- Drives a servo's output gear and is fixed in a larger wheel, with which it turns at about 144 rpm.
- Z = 0 at the wheel's far face; Z runs through the wheel towards the pinion's free end.
- Wheel: hardened, Z 0 to 1.8. Its hole has ten slots 6.2 across, with a 5.1 pilot, and from Z 0.9 a round counterbore of 6.4.
- Output gear: brass, module 0.6, 26 teeth, 20°, no shift, axis 11.1 away, teeth Z 2.2 to 6.5.
- Pin: hardened, 2 mm, running fit.
- End stops: a bush flange at Z -0.1 and another gear at Z 6.6.
- Side limit: a rotating hub 9.6 across, axis 9.0 away.
- Stall: 0.56 N m. Greased.
- 50,000 needed yearly.

This pinion has to run closely on a pin and drive brass, so an accurate bore matters more than a hard flank. I use 42CrMo4 in its tempered state. The bore is reamed to 2.03 mm and stays there, since nothing is quenched afterwards. Root stress is about 186 N / (4.3 x 0.6) x 3.8 = 270 MPa, well inside this steel.

Ten teeth with a shift of +0.4 largely avoid undercut and give a tip diameter of 7.68 mm, 0.36 mm clear of the rotating hub. About 1.5 mm of steel stays between root and bore.

The blank is hobbed along its full length. One end is then left as stubs 6.0 mm across, whose flanks take the torque in the wheel's slots, and a 6.42 mm hub that presses into the 6.4 mm counterbore. The full teeth start at Z 1.8 and form the shoulder the wheel seats on. The 6.5 mm bore steadies the pair on its pin.

The part in FreeCAD (millimetres):

```python
"""Final pinion."""

import FreeCAD as App
import Part
from FreeCAD import Vector
from math import acos, cos, pi, radians, sin, tan

EDGE_BREAK = 0.15
PRESSURE_ANGLE = 20
FINAL_PINION = (0.6, 10, 0.4)  # module, teeth, shift


def tip_d(gear):
    module, teeth, shift = gear
    return module * (teeth + 2 + 2 * shift)


def root_d(gear):
    module, teeth, shift = gear
    return module * (teeth - 2.5 + 2 * shift)


CENTRE_PIN_D = 2
PIN_SLIP = 0.03
CENTRE_BORE = CENTRE_PIN_D + PIN_SLIP
FINAL_SEAT = (6.2, 1.8, -0.2)  # d, length, press
HUB_D, HUB_DEPTH, HUB_PRESS = 6.4, 0.9, 0.02
FINAL_FACE = 4.7


def turned(*points):
    """A half section, as (diameter, height) points, revolved about Z."""
    section = [Vector(d / 2, 0, z) for d, z in points]
    profile = Part.Face(Part.makePolygon(section + section[:1]))
    return profile.revolve(Vector(0, 0, 0), Vector(0, 0, 1), 360)


def toothed(gear):
    """An involute gear's outline, with a tooth on +X."""
    module, teeth, shift = gear
    angle = radians(PRESSURE_ANGLE)
    base, root, tip = module * teeth * cos(angle) / 2, root_d(gear) / 2, tip_d(gear) / 2

    def polar(r, a):
        return Vector(r * cos(a), r * sin(a), 0)

    def flank(r, side, turn):
        roll = acos(min(base / r, 1))
        half = (pi / 2 + 2 * shift * tan(angle)) / teeth + tan(angle) - angle - tan(roll) + roll
        return polar(r, turn + side * half)

    start = max(base, root)
    radii = [start + (tip - start) * (k / 4) ** 1.5 for k in range(5)]
    pitch = 2 * pi / teeth
    edges = []
    for i in range(teeth):
        turn = i * pitch
        right, left = Part.BSplineCurve(), Part.BSplineCurve()
        right.interpolate([flank(r, -1, turn) for r in radii])
        left.interpolate([flank(r, 1, turn) for r in radii])
        edges += [
            Part.LineSegment(flank(root, -1, turn), flank(start, -1, turn)).toShape(),
            right.toShape(),
            Part.Arc(flank(tip, -1, turn), polar(tip, turn), flank(tip, 1, turn)).toShape(),
            left.toShape(),
            Part.LineSegment(flank(start, 1, turn), flank(root, 1, turn)).toShape(),
            Part.Arc(flank(root, 1, turn), polar(root, turn + pitch / 2), flank(root, -1, turn + pitch)).toShape(),
        ]
    return Part.Face(Part.Wire(edges))


def socket(d, depth, lead_in):
    """A round bore with a chamfered mouth, from z = 0 upward."""
    return turned((0, 0), (d + 2 * lead_in, 0), (d, lead_in), (d, depth), (0, depth))


def spigot(seat):
    """The turned outline of the pinion's stub, as (diameter, height) points; it steps up to its wheel's counterbore."""
    seat_d, seat_length, press = seat
    d, hub, step = seat_d + press, HUB_D + HUB_PRESS, seat_length - HUB_DEPTH
    return [
        (d - 2 * EDGE_BREAK, 0),
        (d, EDGE_BREAK),
        (d, step),
        (hub, step + (hub - d) / 2),
        (hub, seat_length),
    ]


gear = FINAL_PINION
face = FINAL_FACE
seat = FINAL_SEAT
bore = CENTRE_BORE

teeth, seat_length = gear[1], seat[1]
full, length = tip_d(gear) + 1, seat_length + face

part = toothed(gear).extrude(Vector(0, 0, length))
blank = turned((0, 0), *spigot(seat), (full, seat_length), (full, length), (0, length))
# the blank's seam lies in a gap between teeth
blank.rotate(Vector(0, 0, 0), Vector(0, 0, 1), 180 / teeth)
part = part.common(blank)
part = part.cut(socket(bore, length, EDGE_BREAK / 2))

result = part
Part.show(result)
```
